- Carries the reading head of a linear scale, so that it follows a moving saddle exactly. Resolution is 0.1 micron.
- Datum: the scale's mounting face, its mid-height, and the middle of the head.
- Scale housing: from 0 to 18 outward, 14 above and below. It stands still; nothing may touch it over 228 mm of travel.
- Head: 56 long, 0 to 19 outward, 15 to 31 below. Two M4 screws, 20 either side, 23 below.
- Saddle: its side face lies 6 behind the datum, from 45 to 63 above. Two M4 threads, 16 either side, 54 above.
- Load: only the 81 g head and its seal's drag along the travel.
- Dry side of a wet machine; 100 a year.

The head hangs below the scale and the saddle is above it, so the bracket has to reach round the front of the scale. Whatever it bends along the travel is a measuring error.

I mill it from 6061 as an L: a plate 6 mm thick and 56 wide, with a solid foot at the top. The foot is 18 high, as the saddle's side is, and 31 deep, which brings the plate out to 19 mm. That clears the scale housing by 1 mm.

Along the travel the plate stands on edge. Its second moment is 6 × 56³/12 = 88,000 mm⁴, so 1 N at the head, 68 mm below the foot's lower edge, bends it by about 0.02 microns.

Twist counts for more. The seal drags in the middle of the scale, 9 mm outward, which is 13 mm behind the plate's middle. With a torsion constant of 56 × 6³/3 = 4,000 mm⁴ and a shear modulus of 26,000 MPa, 1 N there moves the head by 13² × 68/(26,000 × 4,000) mm, or about 0.11 microns more. Together that is 0.13 microns for each newton of drag, just over one step of the scale. It changes sign when the saddle reverses, so the saddle should come to each position from the same side, which keeps the error constant.

Both pairs of holes are plain 4.5 mm clearance, which lets the head be aligned before tightening. The piece is anodised black.

CAD program (build123d, mm):

```python
"""Scale bracket."""

import itertools
import math
from build123d import *

X, Y, Z = Vector(1, 0, 0), Vector(0, 1, 0), Vector(0, 0, 1)
CUT = Mode.SUBTRACT


def axes(origin, x, z):
    return Location(Plane(origin, x_dir=x, z_dir=z))


def facing(way, spots):
    return [axes(spot, Y if abs(way.X) > 0.5 else X, way) for spot in spots]


def grid(*values):
    return list(itertools.product(*(v if isinstance(v, (tuple, list)) else (v,) for v in values)))


def pair(half, middle=0):
    return middle - half, middle + half


CLEAR = {3: 3.4, 4: 4.5, 5: 5.5, 6: 6.6, 8: 9, 10: 11, 12: 13.5}
COUNTERBORE = {3: 6.5, 4: 8, 5: 10, 6: 11, 8: 15}
CARRIAGE_HIGH = 30
TABLE_THICK = 18
READER_LONG = 56
READER_DEEP = 19
READER_Z = (-31, -15)
READER_PLATE = 6
SCALE_OFF, SCALE_DROP = 6, 15  # from the saddle's side, and from the rails' seat
READER_FACE = -READER_DEEP - READER_PLATE
READER_SEATS = facing(-Y, grid(pair(20), READER_FACE, sum(READER_Z) / 2))
READER_FOOT_Z = SCALE_DROP + CARRIAGE_HIGH, SCALE_DROP + CARRIAGE_HIGH + TABLE_THICK
READER_PLATE_SEATS = facing(-Y, grid(pair(16), READER_FACE, sum(READER_FOOT_Z) / 2))


def outline(corners):
    """A closed sketch through corners (u, v) or (u, v, radius); a negative radius is a chamfer of that size."""
    spots, turns, edges = [Vector(*corner[:2]) for corner in corners], [], []
    for k, (spot, corner) in enumerate(zip(spots, corners)):
        if len(corner) == 2:
            turns.append([spot])
            continue
        back, on = (spots[k - 1] - spot).normalized(), (spots[(k + 1) % len(spots)] - spot).normalized()
        radius, half = corner[2], math.radians(back.get_angle(on)) / 2
        run = radius / math.tan(half)
        crown = spot + (back + on).normalized() * (radius / math.sin(half) - radius)
        turns.append([spot + back * run, crown, spot + on * run] if radius > 0 else [spot - back * radius, spot - on * radius])
    for k, turn in enumerate(turns):
        if (turns[k - 1][-1] - turn[0]).length > 1e-6:
            edges.append(Edge.make_line(turns[k - 1][-1], turn[0]))
        if len(turn) > 1:
            edges.append(Edge.make_three_point_arc(*turn) if len(turn) == 3 else Edge.make_line(*turn))
    return Face(Wire(edges))


def prism(axis, span, sketch, mode=Mode.ADD):
    """A sketch extruded along an axis. Its u and v are y, z along X; x, z along Y; x, y along Z."""
    plane = Plane.YZ if axis is X else Plane.XZ if axis is Y else Plane.XY
    add(extrude(Pos(axis * min(span)) * (plane * sketch), abs(span[1] - span[0]), dir=axis, mode=Mode.PRIVATE), mode=mode)


def turned(profile, axis=Z, mode=Mode.ADD):
    """A profile of (radius, place along the axis), revolved."""
    body = revolve(Plane.XZ * outline(profile), Axis.Z, mode=Mode.PRIVATE)
    add(body if axis is Z else axes((0, 0, 0), Y, X) * body, mode=mode)


def barrel(d, span, bore=0, axis=Z, mode=Mode.ADD):
    turned([(bore / 2, span[0]), (d / 2, span[0]), (d / 2, span[1]), (bore / 2, span[1])], axis, mode)


def pegs(places, d, span, mode=Mode.ADD):
    with Locations(*places):
        barrel(d, span, mode=mode)


def drill(seats, d, depth):
    pegs(seats, d, (-depth, 0), CUT)


def clear(seats, thread, depth, sunk=0):
    """Clearance holes, counterbored if the heads lie sunk below the face."""
    drill(seats, CLEAR[thread], depth)
    if sunk:
        pegs(seats, COUNTERBORE[thread], (0, sunk), CUT)


SCALE_BRACKET = outline([(READER_FACE, READER_Z[0]), (-READER_DEEP, READER_Z[0]), (-READER_DEEP, READER_FOOT_Z[0]), *grid(SCALE_OFF, READER_FOOT_Z), (READER_FACE, READER_FOOT_Z[1])])

with BuildPart() as bracket:
    prism(X, pair(READER_LONG / 2), SCALE_BRACKET)
    clear(READER_SEATS + READER_PLATE_SEATS, 4, SCALE_OFF - READER_FACE)

result = bracket.part
```
